This connecting rod joins a crank to the lifting foot of a 70 kg mortar-levelling robot, one on each side, 400 a year. Its upper end holds a bearing 78 mm outside and 10 mm wide; its lower end, 85 mm away, holds a plain bush 12 mm outside on a fixed pin. A wall stands 48 mm from the bearing's centre at its closest, the foot's plate lies 11.5 mm below the pin's axis, and the rod swings through a deck slot 86 mm long and 37 mm wide; one rod may have to take 9,000 N if the foot sticks near the end of its stroke.

The two clearances set the eyes. A 46 mm radius round the bearing passes the wall by 2 mm and leaves a 7 mm ring. A 10 mm radius round the bush passes the foot's plate by 1.5 mm and leaves 4 mm.

The weakest section is beside the bush: two walls of 4 × 10 mm. At 9,000 N that is 9,000 / 80 = 113 MPa, about half the yield of 6061-T6, so steel would only add weight.

The rod is 10 mm thick, the same as the bearing, so plate can be used without facing a recess. Straight flanks run tangent from one eye to the other. The outline is laser-cut. Both eyes are then finished in one set-up, because their spacing and parallelism decide how freely the foot moves. They are bored 0.02 mm under size for press fits, with a lead-in on one side.

CAD program (build123d, mm):

```python
"""Lift link."""

import math
from build123d import *

UP = (0, 0, 1)
DOWN = (0, 0, -1)
FORE = (1, 0, 0)
FAR = (0, 1, 0)
LOW = (Align.CENTER, Align.CENTER, Align.MIN)
LEAD_IN = 0.5  # chamfer at the mouth of each bore
GRIP = 0.02  # interference of the pressed bearing and bush
LINK_L = 85
LINK_T = 10
LINK_BUSH_D = 12
BEARINGS = {"6000": (10, 26, 8, 15.1), "6002": (15, 32, 9, 20.4), "6003": (17, 35, 10, 22.8), "6004": (20, 42, 12, 27), "6812": (60, 78, 10, 66), "6905": (25, 42, 9, 30)}


def along(point, way, x_dir=None):
    """A place at the point, with its z along way."""
    return Location(Plane(point, x_dir=x_dir or (FAR if way[0] else FORE), z_dir=way))


def mirrored(half):
    """A whole outline from its right half."""
    return half + [(-p[0], *p[1:]) for p in reversed(half)]


def holes(d, points, z0, z1):
    with Locations(*[(x, y, z0) for x, y in points]):
        Cylinder(d / 2, z1 - z0, align=LOW, mode=Mode.SUBTRACT)


def seat(d, points, mouth, floor):
    """Bores with a lead-in at their mouth."""
    holes(d, points, min(mouth, floor), max(mouth, floor))
    with Locations(*[along((x, y, mouth), UP if floor > mouth else DOWN) for x, y in points]):
        Cone(d / 2 + LEAD_IN, d / 2, LEAD_IN, align=LOW, mode=Mode.SUBTRACT)


big, small = 46, 10
lean = math.asin((big - small) / LINK_L)
with BuildPart() as link:
    with BuildSketch():
        Circle(big)
        with Locations((0, -LINK_L)):
            Circle(small)
        Polygon(*mirrored([(small * math.cos(lean), -LINK_L - small * math.sin(lean)), (big * math.cos(lean), -big * math.sin(lean))]), align=None)
    extrude(amount=LINK_T)
    seat(BEARINGS["6812"][1] - GRIP, [(0, 0)], LINK_T, 0)
    seat(LINK_BUSH_D - GRIP, [(0, -LINK_L)], LINK_T, 0)

result = link.part
```
